A crawler's camera rides on two parallel arms, one each side, which a cross shaft swings from level to 60° up. Design one arm.

- Cross shaft: 11.96 mm square end, its corners rounded to 15.96 mm across, 5.8 mm long, with a screw and washer outside it.
- At the camera end, 240 mm from the shaft, a 10 mm shoulder screw with an M6 thread 6 mm long forms the pivot.
- Side room: 7.5 mm from the shaft's bush to the camera's bracket, which has a 1 mm bush flange on it.
- Level, the arm passes over a ledge 14 mm below the shaft's axis.
- Worst load: the crawler is picked up by its camera. That puts 36.5 N m into each arm and 1.7 kN along it.
- Wet, in sewage; no paint that chips.
- 300 a year.

With 7.5 mm of side room, less the bush flange, the arm is a flat bar of 6 mm. 316 stainless stands sewage bare, and a flat profile is laser cut; the holes are finished afterwards.

The bar is 15 mm deep. Next to the shaft's boss it bends with 152 N x 227 mm / 225 mm³ = 153 MPa, and the pull along it adds 1,700 / 90 = 19. Together that is 172 MPa, under the 205 at which 316 yields. The pull acts about 7 mm beside the bar's middle. If the pivot lets the arm tilt freely, that adds 1,700 x 7 / 90 = 132 MPa and the bar yields, so a lift test must settle it.

A 12 mm square hole takes the torque directly, with no key or clamp. The shaft's rounded corners leave flats 10.57 mm wide, so the hole's flanks see about 3 x 36,500 / (10.57² x 5.8) = 169 MPa from the torque, and the pull along the arm adds 1,700 / (10.57 x 5.8) = 28. Together that is 197 MPa, only just under 205. The boss round it has a radius of 13.5 mm, which leaves 5 mm at the square's corners and clears the ledge by 0.5 mm.

The far boss, 9 mm in radius, is tapped M6 right through, so the shoulder screw needs no nut in the narrow gap. Fillets of 12 mm run the bar into both bosses.

The model, in FreeCAD:

```python
"""Lift arm."""

import FreeCAD as App
import Part
from FreeCAD import Vector

LINK_L = 240
LINK_T = 6
SHAFT_SQUARE = 12


def bar(rear, front, width):
    """A flat link with round bosses of those radii, LINK_L apart along -X."""
    link = Part.makeBox(LINK_L, width, LINK_T, Vector(-LINK_L, -width / 2, 0))
    link = link.multiFuse([
        Part.makeCylinder(rear, LINK_T),
        Part.makeCylinder(front, LINK_T, Vector(-LINK_L, 0, 0)),
    ]).removeSplitter()
    # upright edges where the bar meets the bosses
    corners = [
        e for e in link.Edges
        if abs(abs(e.CenterOfMass.y) - width / 2) < 0.01
        and abs(e.CenterOfMass.z - LINK_T / 2) < 0.01
    ]
    return link.makeFillet(12, corners)


arm = bar(13.5, 9, 15)
arm = arm.cut(Part.makeBox(SHAFT_SQUARE, SHAFT_SQUARE, LINK_T,
                           Vector(-SHAFT_SQUARE / 2, -SHAFT_SQUARE / 2, 0)))
arm = arm.cut(Part.makeCylinder(6 / 2, LINK_T, Vector(-LINK_L, 0, 0)))  # M6

result = arm
Part.show(result)
```
